In each pole of an indoor 10 kV load-break switch this fixed contact leads 630 A, and 20 kA for one second, from a busbar to the rotor's blades. Measured from the rotor's axis in the pole's mid-plane, seen from the front, two sprung blades 40 mm wide and reaching 162 mm up swing in from the right and grip a thickness of 6 mm centred on that plane; the busbar, 50 mm high and 6 mm thick, lies against the contact's front with an M12 bolt 550 mm straight above the axis, and an arc chute is held by an M6 screw 195 mm up and 5 mm to the right. The only support is a post insulator with an M10 thread, whose end face is 43 mm to the left, 350 mm up and 34 mm behind the plane; 360 are needed a year.

Every extra joint in a 630 A path is a place to heat up, so one piece of 6 mm copper ETP reaches from the blades to the busbar. It is laser-cut and folded to an angle: a tongue 52 x 440 mm in the blades' plane, and an 80 mm high foot that turns back to the insulator.

The tongue starts 135 mm above the axis, so the blades overlap it by 27 mm. Its right edge is ground on both faces over 6 mm, down to 1 mm thick, to spread the blades as they arrive. Closed, they lie wholly on the flat part. The contact stays bare copper and gets contact grease.

The weakest section on the current's way is at the chute's 6.6 mm hole, with 257 mm². It carries 630 / 257 = 2.5 A/mm² in service. A fault makes 20,000 / 257 = 78 A/mm² for one second, and the heating from that is to be tested.

The model, in OpenSCAD:

```openscad
// Upper contact. x runs to the right from the insulator's end face, y to the rear from the pole's mid-plane, and z up.
// The rotor's axis lies at x = 43, z = 1600.

$fn = 96;

CASE_T = 2;
MV_W = 750;
INSULATOR_H = 130;
INSULATOR_Z = [890, 1250, 1950];
INSULATOR_OFFSET = 34;
BRACKET_W = 130;
BRACKET_X = -MV_W / 2 + CASE_T + BRACKET_W;
CONTACT_X = BRACKET_X + INSULATOR_H;
MV_BAR_W = 50;
MV_BAR_T = 6;
TONGUE_W = 70;
MV_BUS_Z = 2150;
ROTOR_X = -70;
ROTOR_Z = 1600;
CONTACT_GAP = 135;
CHUTE_SCREW = [5, 195];
LEAD_IN = [6, 2.5];
TONGUE_ROOT = 3 * MV_BAR_T;
UPPER_TONGUE = [ROTOR_Z + CONTACT_GAP, MV_BUS_Z + 25];
BAR_HOLE = 13.5;

BEND_R = 9;  // inside radius
FOOT_H = 80;
FOOT_HOLE = 11;
SCREW_HOLE = 6.6;

m = MV_BAR_T / 2;
pivot = ROTOR_X - CONTACT_X;
eps = 0.1;

function arc(centre, r, from, to, n = $fn / 4) =
    [for (i = [0:n]) let (a = from + (to - from) * i / n) centre + r * [cos(a), sin(a)]];

// What is left of the tongue at the edge that the blades meet, ground off on both faces.
function lead_in() = [
    [TONGUE_W - LEAD_IN[0], -m],
    [TONGUE_W, LEAD_IN[1] - m],
    [TONGUE_W, m - LEAD_IN[1]],
    [TONGUE_W - LEAD_IN[0], m]
];

module tongue_section() {
    polygon(concat([[TONGUE_ROOT, m], [TONGUE_ROOT, -m]], lead_in()));
}

module angle_section() {
    centre = [MV_BAR_T + BEND_R, m + BEND_R];
    end = INSULATOR_OFFSET + MV_BAR_W / 2;
    polygon(concat(
        lead_in(),
        arc(centre, BEND_R, 270, 180),
        [[MV_BAR_T, end], [0, end]],
        arc(centre, BEND_R + MV_BAR_T, 180, 270)
    ));
}

// A copper angle: the blades close on its tongue, its foot lies on the insulator.
module switch_contact() {
    translate([0, 0, UPPER_TONGUE[0]])
        linear_extrude(UPPER_TONGUE[1] - UPPER_TONGUE[0])
            tongue_section();
    translate([0, 0, INSULATOR_Z[2] - FOOT_H / 2])
        linear_extrude(FOOT_H)
            angle_section();
}

module tongue_hole(d, x, z) {
    translate([x, m + eps, z])
        rotate([90, 0, 0])
            cylinder(d = d, h = MV_BAR_T + 2 * eps);
}

difference() {
    switch_contact();
    translate([-eps, INSULATOR_OFFSET, INSULATOR_Z[2]])
        rotate([0, 90, 0])
            cylinder(d = FOOT_HOLE, h = MV_BAR_T + 2 * eps);
    tongue_hole(BAR_HOLE, pivot, MV_BUS_Z);
    tongue_hole(SCREW_HOLE, pivot + CHUTE_SCREW[0], ROTOR_Z + CHUTE_SCREW[1]);
}
```
